- Guides the two racks that open and close a small gripper, and holds its servo.
- Datum: the pinion's axis, on the servo's front face.
- Servo: a 24 mm pilot, 3 mm high, round the axis, and two M3 threads 18 and 31 mm along X.
- Pinion: module 1, 20 teeth, 22 mm over the tips.
- Racks: 10 mm wide and 46 mm long, on opposite sides of the pinion, with tooth tips 9 mm from the axis. They fill the level from 7 to 17 mm above the servo, under a flat cover. When open, each runs from 8 mm behind the axis to 38 mm beyond it, and it travels 20 mm inward.
- Gripper body below: 96 x 50 mm outside, with four M3 threads at 43.5 and 21 mm from the axis.
- Load: 60 N along each rack, 150 at peak.
- Sliding contact, little grease, indoors. One a year.

The gear mesh depends on how far each rack runs from the pinion. So I cut the servo's seat and both rack channels in one plate, in one clamping. A 24 mm bore right through centres the servo's pilot and clears the pinion by 1 mm all round. It breaks into the channels, and there the teeth meet.

The plate is 17 mm thick, with channels 10 mm deep, so the cover closes them level with the racks. Each is 10.1 mm wide, 0.05 mm of play a side, and 72 mm long: rack, travel and 3 mm spare at both ends. At peak the teeth push a rack outward with 150 x tan 20° = 55 N, against a 6 mm wall.

The servo's screws are sunk 10 mm, which leaves 7 mm under their heads. 6061 mills cleanly but wears when it slides, so it gets 25 micrometres of hard anodising.

The part in build123d (millimetres):

```python
"""Rack guide. Its origin is on the pinion's axis, 46 mm below the servo's front face, and Z points to the cover."""

from types import SimpleNamespace
from build123d import *

Z = Vector(0, 0, 1)
DOWN = (Align.CENTER, Align.CENTER, Align.MAX)
SIDES = (-1, 1)


def grid(xs, ys, zs):
    """Every point with one of these x, y and z."""
    return [(x, y, z) for x in xs for y in ys for z in zs]


def both(value):
    return (-value, value)


CLEAR = {2.5: 2.9, 3: 3.4, 4: 4.5, 5: 5.5, 6: 6.6, 8: 9.0}
SPOTFACE = {3: 6.2, 4: 8.0, 5: 9.5, 6: 11.0}
LEAD_IN = 0.5
GRIPPER = SimpleNamespace(l=96, w=50, floor=5, h=46, guide=17, rack_h=10, stroke=20, open=20, tip=103)
GRIPPER_SCREWS = [(x, y) for x in both(43.5) for y in both(21)]
SERVO = SimpleNamespace(xs=(-13, 35), w=28, h=34, shaft=6, shaft_l=16, screws=(18, 31), pilot=24, pilot_l=3)  # its pilot centres the pinion between the racks
MODULE = 1
PINION_TEETH = 20
PINION_R = MODULE * PINION_TEETH / 2
RACK_XS = (-8, 38)
RACK_BACK = 19
GUIDE_TOP = GRIPPER.h + GRIPPER.guide


def mouths(points, out):
    return Locations(*[Location(Plane(p, z_dir=out)) for p in points])


def drilled(points, out, d, depth):
    """Plain holes or round pockets that open toward out."""
    with mouths(points, out):
        Cylinder(d / 2, depth, align=DOWN, mode=Mode.SUBTRACT)


def sunk(points, out, m, depth, head):
    """Clearance holes, counterbored for cap screws."""
    drilled(points, out, CLEAR[m], depth)
    drilled(points, out, SPOTFACE[m], head)


def recessed(point, out, d, depth):
    """A pilot bore with its lead-in."""
    drilled([point], out, d, depth)
    with mouths([point], out):
        Cone(d / 2 - LEAD_IN, d / 2 + LEAD_IN, 2 * LEAD_IN, align=DOWN, mode=Mode.SUBTRACT)


def pad(xs, ys, zs, radius, mode=Mode.ADD):
    """A block or pocket with its upright corners rounded."""
    with BuildSketch(Plane.XY.offset(min(zs))) as outline, Locations((sum(xs) / 2, sum(ys) / 2)):
        RectangleRounded(abs(xs[1] - xs[0]), abs(ys[1] - ys[0]), radius)
    extrude(outline.sketch, abs(zs[1] - zs[0]), mode=mode)


g, floor = GRIPPER, GUIDE_TOP - GRIPPER.rack_h
with BuildPart() as guide:
    pad(both(g.l / 2), both(g.w / 2), (g.h, GUIDE_TOP), 4)
    for s in SIDES:
        pad((s * (RACK_XS[0] - g.stroke - 3), s * (RACK_XS[1] + 3)), (s * (PINION_R - MODULE - 0.05), s * (RACK_BACK + 0.05)), (floor, GUIDE_TOP), 3, Mode.SUBTRACT)
    recessed((0, 0, g.h), -Z, SERVO.pilot, g.guide)
    sunk(grid(SERVO.screws, [0], [GUIDE_TOP]), Z, 3, g.guide, g.rack_h)
    drilled([(x, y, GUIDE_TOP) for x, y in GRIPPER_SCREWS], Z, CLEAR[3], g.guide)

result = guide.part
```
